- Carries the chest pad of a massage chair up and down a leaning square tube, and locks it by hand.
- The tube is 25 mm square, with 0.07 mm of paint a side. Between two fixed stops 206 mm of it is free; the pad needs at least 80 mm of travel.
- Datum: the tube's rear face, at the part's mid-length. A flat plastic liner, 4 mm thick, lies on that face, with the pad's board behind it.
- The board has four M6 nuts, 27 mm to each side and 42.5 mm above and below the datum.
- An M8 hand screw comes from the front, on the centreline, and presses on the tube.
- The client pushes the pad toward the tube with up to 300 N.
- Before locking, the pad may rock by 1° at most.
- 2,000 a year.

The push goes straight through the liner into the tube, so this part only has to guide and clamp. A hat section in 2 mm S235 does it: laser cut and bent, it goes over the tube from the front, and the liner closes it.

The channel is 26 mm wide and 26 mm deep, 1 mm more than the bare tube, which leaves room for paint on both. At 112 mm long it can rock end to end by about 1 in 112, or half a degree, and still has 94 mm of travel.

Twist about the tube's own axis is worse, and painted walls alone would miss the 1° limit. Paint on both leaves 0.72 mm across the channel, and between the tube's 3 mm corners and the flange bends the sides bear over only some 18 mm, so the unlocked pad would turn by about 2.3° each way. Polyethylene slide tape, 0.25 mm thick and 20 mm wide, is therefore stuck along the flat of each side wall after painting. That leaves 0.22 mm, or 0.7°; where tube or bends run off size, the tape is chosen to leave no more than 0.3 mm, which is still just under 1°.

The flanges make it 76 mm wide. Their 6.5 mm holes sit nearly 9 mm clear of the channel's walls, away from the bends. A 10.5 mm hole in the back locates a weld nut for the M8 screw. All bends have the same 2 mm inner radius, and the flange corners are rounded to 5 mm.

The part in CadQuery (millimetres):

```python
"""Chest sleeve. A hat section that goes over the tube from the front; x = 0 is the face of its flanges"""

import cadquery as cq

SHEET = 2
HOLE_M6 = 6.5
STRAP_ROUND = 5
SLEEVE_LONG = 112
SLEEVE_WIDE = 76
SLEEVE_IN = 26  # leaves room for paint, and for 0.25 mm slide tape on each side wall
SLEEVE_HOLES = 54
CHEST_SCREWS = (110, 195)
PILOT_HOLE = 10.5


def both_sides(half):
    return [*half, *[(x, -y, r) for x, y, r in reversed(half)]]


SLEEVE_SCREWS = [(x - sum(CHEST_SCREWS) / 2, y * SLEEVE_HOLES / 2) for x in CHEST_SCREWS for y in (-1, 1)]

inside, edge = SLEEVE_IN / 2, SLEEVE_WIDE / 2
half = [(-SLEEVE_IN - SHEET, inside + SHEET, 2 * SHEET), (-SHEET, inside + SHEET, SHEET), (-SHEET, edge, 0), (0, edge, 0), (0, inside, 2 * SHEET), (-SLEEVE_IN, inside, SHEET)]
corners = both_sides(half)

sleeve = cq.Workplane("XY").polyline([c[:2] for c in corners]).close().extrude(SLEEVE_LONG / 2, both=True)
for x, y, radius in corners:
    if radius:
        sleeve = sleeve.edges(cq.selectors.NearestToPointSelector((x, y, 0))).fillet(radius)
sleeve = sleeve.edges("|X and (<Y or >Y)").fillet(STRAP_ROUND)

result = (
    sleeve.copyWorkplane(cq.Workplane("YZ"))
    .pushPoints([(0, 0)])
    .hole(PILOT_HOLE)  # locates the DIN 929 M8 weld nut
    .pushPoints([(y, z) for z, y in SLEEVE_SCREWS])
    .hole(HOLE_M6)
)
```
